Behind a robot's ankle stands a post that carries the rear end of the foot's roll axis and takes the two rods that move the foot, each with up to 3.6 kN, up or down. From the ankle's centre (x sideways, y back, z up), it stands on the foot at z = -44 over M5 screws at x = ±11, y = 29.5 and 42.5; the roll pin lies on the y axis, with a Ø12 shank pressed in from y = 24 to 34 and drawn tight by a Ø18 cap 3 mm thick behind it; the rods end in balls at x = ±25, y = 41, z = -5, each 22 mm wide between its faces in an Ø22 eye, and bored for a 6 mm shaft. Each robot has two, which makes 120 a year.

Each rod end should be held on both sides, so the post grows a fork to left and right. One 6 mm shaft, 84 mm long, runs through all four cheeks. It passes 1 mm behind the roll pin's cap, so the cap goes on first.

The post is 27.9 mm wide and serves as the inner cheek of both forks. Each gap is 22.1 mm for a 22 mm ball. The outer cheeks are 6 mm thick, on arms 8 mm high and 17 mm deep, which leave 2 mm under the rod's eye.

About half a rod's force goes to the outer cheek: 1.8 kN × 25 mm over 181 mm³ gives some 250 MPa at the arm's root. That would use up nearly all of 6061's strength, so the bracket is 7075, milled from a block. At the bottom the post widens to 39 mm round its four M5 threads, which are 10 mm deep.

The part in CadQuery (millimetres):

```python
"""Heel bracket. The rear post of the roll axis, with a fork on each side for a rod end. Here z runs up from the floor; the ankle's centre is at z = 68."""

import cadquery as cq

ANKLE_Z = 68
SLIP = 0.2
REAM = 0.02
BETWEEN = 0.1  # play of a ball between its two cheeks; it widens the gap


def four(u, v, centre=(0, 0)):
    """The corners of a centred rectangle."""
    return [(centre[0] + a * u, centre[1] + b * v) for a in (1, -1) for b in (1, -1)]


def both(*half):
    """Points or corners on the + side, followed by their mirror images in reverse."""
    return [*half, *((-p[0], *p[1:]) for p in reversed(half))]


BRACKET_Y = 24
PIN_SEAT = 10
PIN_SHANK = 12
PIN_CAP = (18, 3)
ROD_FOOT, ROD_FORK = (25, 41, 63), 42
FOOT_BALL = (16, 11, 22, 7)
FOOT_SHANK = (6, 36, 22)
FOOT_TOP = 24
HEEL_BRACKET_SCREWS = four(11, 6.5, (0, 36))


def prism(corners, a, b):
    """Extrudes a polygon in (x, z) along y from a to b. A corner's third number is its radius."""
    body = cq.Workplane("XZ", origin=(0, a, 0)).polyline([c[:2] for c in corners]).close().extrude(a - b)
    for c in corners:
        if len(c) > 2:
            corner = cq.selectors.NearestToPointSelector((c[0], (a + b) / 2, c[1]))
            body = body.edges(corner).fillet(c[2])
    return body


x, y, z = ROD_FOOT
inner, outer, back = x - FOOT_BALL[1] - BETWEEN / 2, x + FOOT_BALL[1] + BETWEEN / 2, y + 8.5
arms = both((inner - 1, 37.8), (inner, 37.8), (inner, 42, 4.1), (ROD_FORK, 42, 9), (ROD_FORK, z + 9), (outer, z + 9), (outer, 50, 4.2), (inner, 50, 4.2), (inner, 56))
post = both((19.5, FOOT_TOP), (19.5, 30), (inner, 36, 4.2), (inner, ANKLE_Z + 4, 3), (6, ANKLE_Z + 11.5, 6))

# the arms' side view, with round tops
side_view = (
    cq.Workplane("YZ")
    .moveTo(y - 8.5, 30)
    .lineTo(back, 30)
    .lineTo(back, z)
    .threePointArc((y, z + 8.5), (y - 8.5, z))
    .close()
    .extrude(ROD_FORK + 5, both=True)
)
part = prism(arms, y - 8.5, back).intersect(side_view).union(prism(post, BRACKET_Y, back))

# seat for a roll pin and its cap
part = (
    part.copyWorkplane(cq.Workplane("XZ", origin=(0, BRACKET_Y, ANKLE_Z)))
    .circle(PIN_SHANK / 2)
    .cutBlind(-PIN_SEAT)
    .copyWorkplane(cq.Workplane("XZ", origin=(0, BRACKET_Y + PIN_SEAT, ANKLE_Z)))
    .circle((PIN_CAP[0] + SLIP) / 2)
    .cutBlind(BRACKET_Y + PIN_SEAT - back)
)

# rod end shanks
part = part.cut(
    cq.Workplane("YZ").center(y, z).circle((FOOT_SHANK[0] + REAM) / 2).extrude(ROD_FORK, both=True)
)

# screws from below
part = (
    part.copyWorkplane(cq.Workplane("XY", origin=(0, 0, FOOT_TOP)))
    .pushPoints(HEEL_BRACKET_SCREWS)
    .circle(5 / 2)
    .cutBlind(10)
)

result = part
```
